Heights are in mm from the top of an air regulator's body. This cover holds the setting spring (Ø17.2) over the diaphragm: it goes into an M36 × 1.5 thread with a Ø37.5 recess stepped at −1.5, presses a Ø34/30 ring at −10.6, stops a Ø22 spring plate at −8.6, and keeps a 17 mm hexagonal nut (Ø19 over its corners) from turning as it travels 9 down from +22, while a Ø10 screw journal passes its top and a Ø15 washer pushes up at +24.5 with 560 N. Outside, an M30 × 1.5 ring clamps a 2 mm bracket at 0, and a Ø24-bore knob with a Ø22.9 bead at +12 must click up 3 mm, stay on, and lock when down by 24 teeth, Ø17.4 to 24, reaching +28.3; relieved air must escape, it is 0 to 60 °C, and 100,000 are needed a year.

One moulding in PA6-GF30 does all these jobs, with both threads formed in the tool. The glass keeps it stiff under a spring load that stays on while a pressure is set.

Inside, a hexagon drafted from 17.8 to 17.4 mm across flats guides the nut. The roof above it is 3.5 mm thick. The tower is Ø22.6 mm and has about 95 mm² of section left beside its slits, so 560 N gives 6 MPa. Six ribs stop the spring plate.

Two fingers, 5.5 mm wide and 12 mm long, are cut free by 1.2 mm slits. A nub on each clicks past the knob's bead, and a square barb at Ø23.7 mm catches the bead after 3 mm. The slits also let relieved air out.

The top carries 24 pointed teeth, 3 mm high. They overlap the knob's by 2.7 mm, so the 3 mm lift parts them. Four notches in the flange take a pin spanner.

CAD program (build123d, mm):

```python
"""Bonnet."""

from math import radians, tan
from build123d import *

DRAFT, DEEP_DRAFT, CAST_DRAFT = 0.6, 0.7, 2  # degrees; only the first is used here
TAPER, DEEP_TAPER, CAST_TAPER = (2 * tan(radians(a)) for a in (DRAFT, DEEP_DRAFT, CAST_DRAFT))  # of a diameter, over 1 mm
PLAY = 0.3  # between mouldings
PORT_Z = 137.5
BODY_TOP = 25
BONNET_THREAD = 36
BONNET_SEAT, BONNET_SUNK = 37.5, 1.5  # the bonnet is tightened down on this step
LEDGE = 10.6
CHAMBER_D = 30
RUBBER_D = 34
RUBBER_T = 1.1
SQUEEZE = 0.2
RIM_BEAD_H = 1
RELIEF_LIFT, STOP_RIB_D, STOP_RIB_T = 1, 19.8, 2.2  # six ribs in the bonnet stop the spring plate
WASHER_T = 1  # slip ring and thrust washer
PLATE_H = 3
RUBBER_Z = PORT_Z + LEDGE + RUBBER_T - SQUEEZE
CLAMP_Z = RUBBER_Z + RUBBER_T - SQUEEZE
HEAD_Z = PORT_Z + BODY_TOP
MOUNT_THREAD, MOUNT_H = 30, 10  # M30 x 1.5 for a bracket or panel
KNOB_Z = 173
KNOB_D = 27
BEAD_Z = 1.5
LIFT = 3
TEETH, TOOTH_T, TOOTH_POINT, CROWN_BORE, CROWN_H = 24, 1, 0.9, 17.4, 3  # the knob's lock
TOWER_D, TOWER_TOP, ROOF = 22.6, 28, 24.5
FINGER_W = 5.5
FINGER_SLIT = 1.2
FINGER_TIP, FINGER_ROOT, FINGER_Y, FINGER_BACK = 11.5, 23.5, 10.8, 9.6
CATCH_D, NUB_D, NUB_TOP, NUB_SLOPE = 23.7, 23.5, 1.6, 55
BONNET_FOOT, BONNET_SCREWED = CLAMP_Z + RIM_BEAD_H + WASHER_T - HEAD_Z, 8.2
SPANNER_W, SPANNER_DEEP = 4, 2.3  # notches for a pin spanner
JOURNAL_D = 10
NUT_AF = 17
CUT = Mode.SUBTRACT


def turned(*corners, arc=360, mode=Mode.ADD):
    """Revolves a half section about z; a corner is (diameter, z) or (diameter, z, radius). An arc is centred on +x."""
    with BuildSketch(Plane.XZ.rotated((0, 0, -arc / 2))) as half:
        Polygon(*[(d / 2, z) for d, z, *_ in corners], align=None)
        for d, z, radius in (c for c in corners if len(c) == 3):
            fillet(half.vertices().sort_by_distance((d / 2, z))[0], radius)
    return revolve(half.sketch, Axis.Z, arc, mode=mode)


def around(feature, count, start=0, mode=Mode.ADD):
    with PolarLocations(0, count, start):
        add(feature, mode=mode)


def bonnet_room():
    shoulder, stop = MOUNT_H - 3, CLAMP_Z + PLATE_H + RELIEF_LIFT - HEAD_Z
    with BuildPart() as room:
        turned((0, BONNET_FOOT), (CHAMBER_D, BONNET_FOOT), (CHAMBER_D - PLAY, -4, 1.5), (MOUNT_THREAD - 6, -2), (MOUNT_THREAD - 6.5, shoulder, 1),
               (JOURNAL_D + PLAY, shoulder), (JOURNAL_D + PLAY, TOWER_TOP), (0, TOWER_TOP))
        with BuildSketch(Plane.XY.offset(shoulder)):  # keys the nut
            fillet(RegularPolygon(NUT_AF / 2 + 0.4, 6, major_radius=False).vertices(), 2.4)
        extrude(amount=ROOF - shoulder, taper=DRAFT)
        fillet(room.faces().filter_by(Plane.XY).sort_by(Axis.Z)[-2].outer_wire().edges(), 0.8)
        with BuildSketch(Plane.XY.offset(shoulder)):  # lets the fingers bend beside the nut
            Rectangle(FINGER_W + FINGER_SLIT, 2 * FINGER_BACK)
        extrude(amount=FINGER_ROOT - shoulder, taper=DRAFT)
        with BuildSketch(Plane.XY.offset(stop)):  # ribs over the spring plate's rim
            with PolarLocations(STOP_RIB_D / 2, 6, 30):
                Rectangle(CHAMBER_D / 4, STOP_RIB_T, align=(Align.MIN, Align.CENTER))
        extrude(amount=shoulder - stop, taper=-DRAFT, mode=CUT)
    return room.part


def lock_tooth(outside, height):
    """A tooth of the knob's lock, standing on z = 0; its point finds the way between the others."""
    root = TOOTH_T + TAPER * height
    with BuildPart() as tooth:
        with BuildSketch(Plane.YZ.offset(CROWN_BORE / 2)):
            Polygon((0, 0), (root / 2, 0), (TOOTH_T / 2, height - TOOTH_POINT), (0, height), align=None)
            mirror(about=Plane.YZ)
        extrude(amount=(outside - CROWN_BORE) / 2)
    return tooth.part


bead, flange = KNOB_Z + BEAD_Z - HEAD_Z, BONNET_SEAT - PLAY
catch, nub = bead + LIFT, bead + LIFT / 2
with BuildPart() as bonnet:
    turned((0, BONNET_FOOT), (RUBBER_D, BONNET_FOOT), (RUBBER_D, -BONNET_SCREWED - 1), (BONNET_THREAD, -BONNET_SCREWED),
           (BONNET_THREAD, -BONNET_SUNK), (flange, -BONNET_SUNK), (flange, 0), (MOUNT_THREAD, 0), (MOUNT_THREAD, MOUNT_H - 1),
           (MOUNT_THREAD - 2, MOUNT_H), (TOWER_D, MOUNT_H), (TOWER_D, TOWER_TOP), (0, TOWER_TOP))
    add(bonnet_room(), mode=CUT)
    with BuildSketch():
        with PolarLocations(MOUNT_THREAD / 2 + PLAY, 4):
            Rectangle(SPANNER_W, SPANNER_W, align=(Align.MIN, Align.CENTER))
    extrude(amount=-SPANNER_DEEP, mode=CUT)
    around(Pos(0, 0, TOWER_TOP) * lock_tooth(TOWER_D - PLAY, CROWN_H), TEETH, 180 / TEETH)
    # two spring fingers: their nubs click the knob up or down, their square barbs keep it on, their slits are the vent
    faces, hanging = [Rot(Z=a) * Pos(0, -FINGER_Y, FINGER_ROOT) * Rot(X=90) for a in (0, 180)], (Align.CENTER, Align.MAX)
    with BuildSketch(*faces):
        Rectangle(FINGER_W + FINGER_SLIT, FINGER_ROOT - catch - 0.5, align=hanging)
    extrude(amount=3, mode=CUT)
    barbs = turned((2 * FINGER_Y - PLAY, catch + 0.2), (CATCH_D, catch + 0.2), (CATCH_D, catch + 0.8),
                   (2 * FINGER_Y - PLAY, catch + 4), mode=Mode.PRIVATE)
    add(barbs & Box(FINGER_W + FINGER_SLIT, KNOB_D, 2 * TOWER_TOP, mode=Mode.PRIVATE))
    with BuildSketch(*faces):
        RectangleRounded(FINGER_W + 2 * FINGER_SLIT, FINGER_ROOT - MOUNT_H, 0.5, align=hanging)
        Rectangle(FINGER_W, FINGER_ROOT - FINGER_TIP, align=hanging, mode=CUT)
    extrude(amount=3, both=True, mode=CUT)
    with BuildSketch(*[face * Pos(0, nub - FINGER_ROOT, NUB_D / 2 - FINGER_Y) for face in faces]):
        Circle(NUB_TOP / 2)
    extrude(amount=-0.7, taper=-NUB_SLOPE)

result = bonnet.part
```
